A thin steel band holds a switch on an air cylinder's tube, and an M3 screw draws its two upright ears together; this part stiffens the ear under the screw's head and at the same time presses the switch's plastic bracket down. Heights are from the tube's axis and widths from the plane midway between the ears: the ear is 8 mm wide, its outer face, to which this part is spot-welded, is at 3.8 mm, it ends 15.5 mm up, and the screw crosses at 12.8 mm with a 6.2 mm spring washer under its head. The bracket's roof edge slopes at 45 degrees, from 3.1 mm out and 17.1 up to 2.7 out and 17.5 up. The screw is tightened to 0.1 N m, about 170 N; 40,000 a year.

The band's ear is too thin to spread the screw's pull, so I back it with 1 mm half-hard stainless 304, as wide as the ear. A progressive die pierces, trims and bends it, which suits a flat part with one bend.

It starts 7.4 mm above the tube's axis and runs straight up the ear to 16 mm, just past the ear's end. There it bends inward by 45 degrees on a 1 mm radius, with a 1.2 mm tip that lies flat on the bracket's sloping edge. As the screw closes the ears, the tip slides up that slope and drives the bracket down, so one screw clamps both band and switch.

The hole is 3.2 mm, clear of the M3 thread. It leaves 4.8 mm of width at the most bent section. The plate is held at its lower end, 5.4 mm below the screw, and at the tip, about 4.5 mm above it, so 170 N bends that section with about 420 N mm, or 520 MPa. Soft 304 yields at about 210 MPa, so a plate of it would bend. Half-hard 304 yields at about 760 MPa. It still takes a 45 degree bend on a radius of its own thickness, and the die overbends it to allow for springback. The heat of the spot welds softens it, so they lie in a row 9 mm up, 1.6 mm above the lower end. There the 77 N that holds this end bends the full 8 mm of width to only about 93 MPa, which even soft 304 bears. A tightening test must still show that the plate stays straight. The lower corners are rounded to 0.5 mm.

CAD program (FreeCAD, mm):

```python
"""Plain plate, of half-hard stainless 304. Its spot welds lie 1.6 above its lower end."""

import math

import FreeCAD as App
import Part
from FreeCAD import Vector

TUBE_D = 11
BAND_W = 8
BAND_T = 0.3
EAR_Y = 3.5
PLATE_T, PLATE_Z, PLATE_BEND_Z, PLATE_R, PLATE_ANGLE, PLATE_TIP, PLATE_CORNER_R = 1, 7.4, 16, 1, 45, 1.2, 0.5
SCREW_Z = 12.8
SCREW_HOLE_D = 3.2


def strip(start, heading, thickness, steps):
    """The edge view of bent sheet. Its middle line runs from start through steps: lengths, and bends as (inner radius, angle)."""
    at = start
    way = App.Rotation(Vector(1, 0, 0), heading).multVec(Vector(0, 1, 0))
    across = Vector(0, -way.z, way.y) * (thickness / 2)
    corners = [at + across, at - across]
    start_edge = Part.makeLine(corners[1], corners[0])
    left, right = [], []
    for step in steps:
        if isinstance(step, tuple):
            radius, angle = step
            centre = at + Vector(0, -way.z, way.y) * math.copysign(radius + thickness / 2, angle)
            half = App.Rotation(Vector(1, 0, 0), angle / 2)
            middles = [centre + half.multVec(p - centre) for p in corners]
            ends = [centre + half.multVec(p - centre) for p in middles]
            left.append(Part.Arc(corners[0], middles[0], ends[0]).toShape())
            right.append(Part.Arc(ends[1], middles[1], corners[1]).toShape())
            way = half.multVec(half.multVec(way))
        else:
            ends = [p + way * step for p in corners]
            left.append(Part.makeLine(corners[0], ends[0]))
            right.append(Part.makeLine(ends[1], corners[1]))
        corners = ends
        at = (corners[0] + corners[1]) * 0.5
    end_edge = Part.makeLine(corners[0], corners[1])
    return Part.Face(Part.Wire([start_edge] + left + [end_edge] + right[::-1]))


PLATE_STEPS = [PLATE_BEND_Z - PLATE_Z, (PLATE_R, -PLATE_ANGLE), PLATE_TIP]
PLATE_Y = EAR_Y + BAND_T
hole_d = SCREW_HOLE_D

section = strip(Vector(-BAND_W / 2, -PLATE_Y - PLATE_T / 2, PLATE_Z), 90, PLATE_T, PLATE_STEPS)
plate = section.extrude(Vector(BAND_W, 0, 0))

lower_corners = [
    e for e in plate.Edges
    if abs(e.CenterOfMass.z - PLATE_Z) < 0.01 and abs(abs(e.CenterOfMass.x) - BAND_W / 2) < 0.01
]
plate = plate.makeFillet(PLATE_CORNER_R, lower_corners)

screw_hole = Part.makeCylinder(hole_d / 2, TUBE_D, Vector(0, -PLATE_Y - TUBE_D / 2, SCREW_Z), Vector(0, 1, 0))
plate = plate.cut(screw_hole)

result = plate
Part.show(result)
```
